A rack box that slides on shelf rails is stopped by a catch on each rail, a 2 mm plate that hooks round a 5 mm neck behind a 9 mm head. The stud for it sits in the box's side wall, 1 mm steel sheet with a 4.1 mm hole, and may stand out no more than 5 mm from it. If someone pulls at the box with the catch still closed, one stud can take 200 N along the wall. The room is dry; 4,000 studs are needed a year, two for each box.

The catch sets the outside: a 5 mm neck and a 9 mm head 1.2 mm thick. A second 9 mm collar, 1 mm thick, lies on the wall and spreads the tilting load over the thin sheet. Between them the groove is 2.3 mm wide for the 2 mm catch, and the whole stands out 4.5 mm.

At worst the catch bears at the outer end of the groove, 3.3 mm from the wall: 200 x 3.3 = 660 N mm. Even if the 4 mm shank took all of that without help from the collar, it would see 660 / 6.3 = 105 MPa.

A thread would have little hold in 1 mm sheet, so the stud is riveted. Its tail starts 4 mm thick and 2.25 long and is upset to a disc 6 mm across and 1 thick. That needs a soft steel, C10C, turned from bar and zinc plated before riveting.

The model, in OpenSCAD:

```openscad
// Rail stud.

$fn = 96;

T = 1;
STUD_HEAD = 9;
STUD_NECK = 5;
STUD_SHANK = 4;
STUD_OUT = 4.5;
STUD_RIM = 1.2;
STUD_TAIL = 6;
riveted = true;

head = STUD_HEAD / 2;
neck = STUD_NECK / 2;
shank = STUD_SHANK / 2;

tail_radius = riveted ? STUD_TAIL / 2 : shank;
tail_length = riveted ? 1 : pow(STUD_TAIL / STUD_SHANK, 2);

eps = 0.01;

module stud() {
    // the shank reaches eps into the tail
    rotate_extrude()
        polygon([
            [0, -T - eps], [shank, -T - eps], [shank, 0], [head, 0], [head, 1], [neck, 1],
            [neck, STUD_OUT - STUD_RIM], [head, STUD_OUT - STUD_RIM], [head, STUD_OUT], [0, STUD_OUT]
        ]);
}

module tail() {
    translate([0, 0, -T - tail_length])
        cylinder(h = tail_length, r = tail_radius);
}

union() {
    stud();
    tail();
}
```
